- Closes the top, front and back of the wheeled plinth under a 250 kg operator's console, and carries its frame.
- Datum: x from mid-width, y back from the frame posts' front face, heights from the floor.
- Frame seat: 170 high, flat from y 0 to at least 740; M10 bolts at x ±286, y 150, 375 and 600, from above into nuts welded under the deck.
- Side plates: inner faces at x ±297. Cross ribs below at y 260 and 500.
- To be covered: castor bearers, 108 high, from y −147 and up to y 744; levelling feet, 158 high, at y 42 and 615.
- Room: y −160 to 755, at least 90 above the floor.
- Mains boxes, earth bar and cable bridges are screwed on from above. M4: x −233 and −11, y 155 and 195; x 100, y 336, 420, 481, 565, 626 and 710. M5: x −228 and −58, y 623 and 693; x 225, y 555 and 685.
- Wiped with alcohol and water. 60 a year.

The deck has to seat a frame, cover castor bearers and feet, and take screws from above only.

- **One folded sheet.** Top, front and back are a single piece of 3 mm S235, laser cut and bent, 594 wide to fit between the side plates. At 60 a year no press tool is needed. It is powder coated after welding, with threads and earth faces masked.
- **Height.** The underside lies at 167, which leaves 9 mm over the feet.
- **Toe.** In front of y −30 only the low castor bearer needs cover, so the top slopes from 170 down to 144 at y −155. It still clears the bearer by more than 30 mm.
- **Frame bolts.** Six 11 mm holes lie 11 mm from the side edges, so the frame's weight goes almost straight into the side plates.
- **Nuts.** Loose nuts underneath would be hard to reach once the plinth stands on its castors. Ten 5.4 mm and six 6.4 mm holes therefore take pressed-in M4 and M5 nuts, and six M10 nuts are welded on under the frame bolts' holes.

The part in build123d (millimetres):

```python
"""Plinth deck. z = 0 is its top face, 170 above the floor."""

from typing import NamedTuple
from build123d import *

UP = (0, 0, 1)
RIGHT = (1, 0, 0)
BACK = (0, 1, 0)
SIDES = (-1, 1)
HANGING = (Align.CENTER, Align.CENTER, Align.MAX)


def facing(way, origin=(0, 0, 0)):
    """A plane that looks along way; on an upright one, y points up."""
    return Plane(origin, x_dir=RIGHT if way[2] else (-way[1], way[0], 0), z_dir=way)


def at(x, y, z, way=UP):
    return Location(facing(way, (x, y, z)))


class Screws(NamedTuple):
    """Like screws, each placed by the face under its head."""
    standard: str
    d: float
    length: float
    places: list


PAN_HEAD = "ISO7045"
CAP_HEAD = "ISO4762"
HEX_HEAD = "ISO4017"
TAPPING_D = 2.9
CLEARANCE = {2.5: 2.9, TAPPING_D: 3.4, 3: 3.4, 4: 4.5, 5: 5.5, 6: 6.6, 8: 9, 10: 11, 16: 17.5}
CLINCH = {3: (4.2, 6.3, 1.5), 4: (5.4, 7.9, 2), 5: (6.4, 8.7, 2)}  # self-clinching nuts for thin sheet: hole, across, high
WIDTH = 600
DEPTH = 750
HALF, MIDDLE = WIDTH / 2, DEPTH / 2
SKIN = 1.5  # covers
PLINTH_TOP, PLINTH_HIGH, PLINTH_T = 170, 78, 3
TOE, TOE_FLAT, TOE_DROP = 155, 30, 26
PLINTH_INSIDE = WIDTH - 2 * PLINTH_T
PLINTH_AT = Pos(0, 0, PLINTH_TOP)
TUBE_W = 25
TUBE_H = 40
FRAME_OUT = HALF - SKIN
POST_X = FRAME_OUT - TUBE_W / 2
FRAME_BOLT_SPOTS = [(s * POST_X, MIDDLE + k * 225) for s in SIDES for k in (-1, 0, 1)]
WASHER_T = 2
FRAME_BOLTS = Screws(HEX_HEAD, 10, 55, [at(x, y, PLINTH_TOP + TUBE_H + WASHER_T) for x, y in FRAME_BOLT_SPOTS])
TRUNK_X = 100
OUTLET_BOX, OUTLET_BOX_AT = (204, 90, 68), Pos(-122, 175, PLINTH_TOP)
OUTLET_BOX_SCREWS = Screws(PAN_HEAD, 4, 8, [OUTLET_BOX_AT * at(s * (OUTLET_BOX[0] / 2 + 9), k * 20, SKIN) for s in SIDES for k in SIDES])
POWER_BOX = (250, 260, 140)  # wide, high, deep
POWER_BOX_AT = at(-143, 578, PLINTH_TOP + POWER_BOX[1] / 2, BACK)
POWER_BOX_SCREWS = Screws(CAP_HEAD, 5, 8, [POWER_BOX_AT * at(s * 85, SKIN - POWER_BOX[1] / 2, z, BACK) for s in SIDES for z in (45, 115)])
BRIDGE_AT = [Pos(TRUNK_X, y, PLINTH_TOP) for y in (378, 523, 668)]
BRIDGE_SCREWS = Screws(PAN_HEAD, 4, 8, [place * Pos(0, s * 42, SKIN) for place in BRIDGE_AT for s in SIDES])
EARTH_BAR, EARTH_BAR_AT = (20, 150, 8), Pos(225, 620, PLINTH_TOP)
EARTH_BAR_SCREWS = Screws(PAN_HEAD, 5, 16, [EARTH_BAR_AT * Pos(0, s * 65, EARTH_BAR[2]) for s in SIDES])


def fold(points, t, r=None):
    """Section of a folded sheet. The points follow one face, the metal lies to their left; r is the inside radius, t if left out."""
    r = r or t
    spots = [Vector(*p) for p in points]
    ways = [(b - a).normalized() for a, b in zip(spots, spots[1:])]
    lefts = [Vector(-w.Y, w.X) for w in ways]
    others = [p + (a + b) * (t / (1 + a.dot(b))) for p, a, b in zip(spots, [lefts[0], *lefts], [*lefts, lefts[-1]])]
    with BuildSketch() as section:
        with BuildLine():
            Polyline(*spots, *others[::-1], close=True)
        make_face()
        for spot, other, a, b in zip(spots[1:], others[1:], ways, ways[1:]):
            outer, inner = (spot, other) if a.cross(b).Z > 0 else (other, spot)
            fillet(section.vertices().sort_by_distance(inner)[0], r)
            fillet(section.vertices().sort_by_distance(outer)[0], r + t)
    return section.sketch


def drill(piece, where, places, d, depth, sink=None):
    """Holes down from those of the product's places that meet the piece, which stands at where; sink is the width of a countersink."""
    room = piece.part.bounding_box()
    near = []
    for place in places:
        own = where.inverse() * place
        ends = own.position, (own * Pos(0, 0, -depth)).position
        if all(min(a, b) < high and max(a, b) > low for a, b, low, high in zip(*ends, room.min, room.max)):
            near.append(own)
    with Locations(*near):
        Cylinder(d / 2, depth, align=HANGING, mode=Mode.SUBTRACT)
        if sink:
            Cone(0, sink / 2, sink / 2, align=HANGING, mode=Mode.SUBTRACT)


def clear(piece, where, *sets):
    for screws in sets:
        drill(piece, where, screws.places, CLEARANCE[screws.d], screws.length)


def clinch_holes(piece, where, *sets):
    for screws in sets:
        drill(piece, where, screws.places, CLINCH[screws.d][0], screws.length)


PLINTH_OUTLINE = [(DEPTH, -PLINTH_HIGH), (DEPTH, 0), (-TOE_FLAT, 0), (-TOE, -TOE_DROP), (-TOE, -PLINTH_HIGH)]

with BuildPart() as deck:
    extrude(Plane.YZ * fold(PLINTH_OUTLINE, PLINTH_T), amount=PLINTH_INSIDE / 2, both=True)
    clear(deck, PLINTH_AT, FRAME_BOLTS)
    clinch_holes(deck, PLINTH_AT, OUTLET_BOX_SCREWS, POWER_BOX_SCREWS, EARTH_BAR_SCREWS, BRIDGE_SCREWS)

result = deck.part
```
